Four of these hang side by side across the front of a pool cleaner and keep its suction close to the floor.

- Datum: the hinge pin, 20 mm above the floor.
- Pin: 4.4 mm, free over 28.6 mm between two cheeks. Beyond them the bracket is rounded below the pin to a 3.1 mm radius.
- Pitch from one skirt to the next: 54.2 mm.
- Each carries a roller: 27.5 mm in diameter, axis 33.5 ahead of the pin and 6.25 below it. Its 10 mm axle is free over 22.6 mm in the middle.
- Swing: 36° up, 20° down. Stops on the bracket bear within about 8 mm of the pin.
- It must drop by its own weight in water, and lift when the roller meets an 8 mm step. Push from ahead: up to 10 N.
- Pin and roller fitted by hand, without tools.
- 80,000 a year.

It has to sink, so it is acetal, at 1.4 times the density of water. It is moulded in one piece, parted across its middle.

A curved plate, 53.6 mm wide, runs from the hinge down behind the roller to 0.8 mm above the floor. Neighbours are then 0.6 mm apart, and little water slips between them. A ridge at the plate's root passes 0.6 to 0.8 mm from the bracket, widening outward with the draft, and closes the hinge line.

Both joints are open clips. The hinge clip is 28 mm wide, with a 4.7 mm bore and a 3.8 mm mouth. The mouth faces rearward, so a push from ahead seats it on the pin. The roller's clip opens upward and ahead, with a 9.2 mm mouth for the 10 mm axle.

Between the roller's ends, a shoe follows its curve 0.9 mm inside the tread. It fills the gap there and leaves the roller to touch first. The shoe is hollow, to keep the walls even.

The part in CadQuery (millimetres):

```python
"""Front skirt. A plate that falls to the floor behind the roller, with a clip and a shoe that lie between the roller's thick ends.
The origin is the middle of the hinge pin: z runs along the pin, y is up, and -x is ahead."""

import math
import cadquery as cq

DRAFT = 0.6
PLAY = 0.3  # running play on a diameter, and end play
SKIRT_W = 53.6
HINGE_Y, HINGE_Z, HINGE_D, KNUCKLE_R, KNUCKLE_W = 30, 20, 4.4, 3.95, 28
SEAL_R = 3.1
ROLLER_D, ROLLER_RING_W, ROLLER_AXLE_D, ROLLER_Y = 27.5, 15.5, 10, -63.5
ROLLER_GAP = SKIRT_W - 2 * ROLLER_RING_W
ROLLER_AT = (ROLLER_Y + HINGE_Y, ROLLER_D / 2 - HINGE_Z)


def polar(r, degrees, about=(0, 0)):
    return about[0] + r * math.cos(math.radians(degrees)), about[1] + r * math.sin(math.radians(degrees))


def skirt_plate():
    """Side view of the plate, from its root to the toe.
    A ridge at its root runs close round the bracket, and shuts the hinge against the suction."""
    return (
        cq.Workplane("XY")
        .moveTo(*polar(SEAL_R + 0.5, 275))
        .lineTo(*polar(SEAL_R + 0.5, 256))
        .lineTo(-2.6, -5.4)
        .threePointArc((-7.5, -6.9), (-14.2, -11.2))
        .threePointArc((-18.6, -14.9), (-23.4, -16.8))
        .lineTo(-23, -19.2)
        .threePointArc((-17.4, -17.1), (-12.6, -13.2))
        .threePointArc((-6.6, -9.3), (0.3, -7.6))
        .close()
    )


def knuckle():
    """The open clip that snaps on the bracket's pin, with its neck to the plate."""
    bore = (HINGE_D + PLAY) / 2
    spread = math.degrees(math.asin((HINGE_D - 0.6) / 2 / bore))
    return (
        cq.Workplane("XY")
        .moveTo(*polar(bore, spread))
        .threePointArc((-bore, 0), polar(bore, -spread))
        .lineTo(*polar(KNUCKLE_R, 12 - spread))
        .threePointArc(polar(KNUCKLE_R, -65), polar(KNUCKLE_R, -88))
        .lineTo(-0.2, -6.5)
        .lineTo(-3.6, -7)
        .lineTo(*polar(KNUCKLE_R, 235))
        .threePointArc((-KNUCKLE_R, 0.5), polar(KNUCKLE_R, spread - 12))
        .close()
    )


def at(r, a):
    return polar(r, a, ROLLER_AT)


bore, shoe = (ROLLER_AXLE_D + PLAY) / 2, ROLLER_D / 2 - 0.9
spread = math.degrees(math.asin((ROLLER_AXLE_D - 0.8) / 2 / bore))
depth = ROLLER_GAP / 2 - PLAY
arm = (
    cq.Workplane("XY")
    .moveTo(*at(bore, 135 - spread))
    .threePointArc(at(bore, -45), at(bore, 135 + spread))
    .lineTo(*at(bore + 2, 200))
    .lineTo(*at(shoe - 2, 212))
    .lineTo(*at(shoe, 204))
    .threePointArc(at(shoe, 250), at(shoe, 290))
    .lineTo(-22, -18)
    .lineTo(-13.4, -12.2)
    .lineTo(-11.5, -10)
    .lineTo(*at(bore + 2.3, 0))
    .threePointArc(at(bore + 2.3, 40), at(bore + 2.3, 142 - spread))
    .close()
)
cell = (
    cq.Workplane("XY")
    .moveTo(*at(bore + 2.3, 226))
    .lineTo(*at(shoe - 2.3, 228))
    .threePointArc(at(shoe - 2.3, 260), at(shoe - 2.3, 292))
    .lineTo(-23.7, -16.1)
    .lineTo(-19, -14.5)
    .lineTo(-15.9, -11.9)
    .lineTo(-16.2, -11.1)
    .lineTo(*at(bore + 2.3, -20))
    .threePointArc(at(bore + 2.3, 280), at(bore + 2.3, 226))
    .close()
    .val()
)
# The cell widens toward its floor, with sharp corners
cell_floor = cell.offset2D(depth * math.tan(math.radians(DRAFT)), "intersection")[0].moved(cq.Location((0, 0, depth)))

skirt = (
    skirt_plate()
    .extrude(SKIRT_W / 2, taper=DRAFT)
    .union(knuckle().extrude(KNUCKLE_W / 2, taper=DRAFT))
    .union(arm.extrude(depth, taper=DRAFT))
    .cut(cq.Workplane(obj=cq.Solid.makeLoft([cell, cell_floor])))
    .mirror("XY", union=True)
)

result = skirt
```
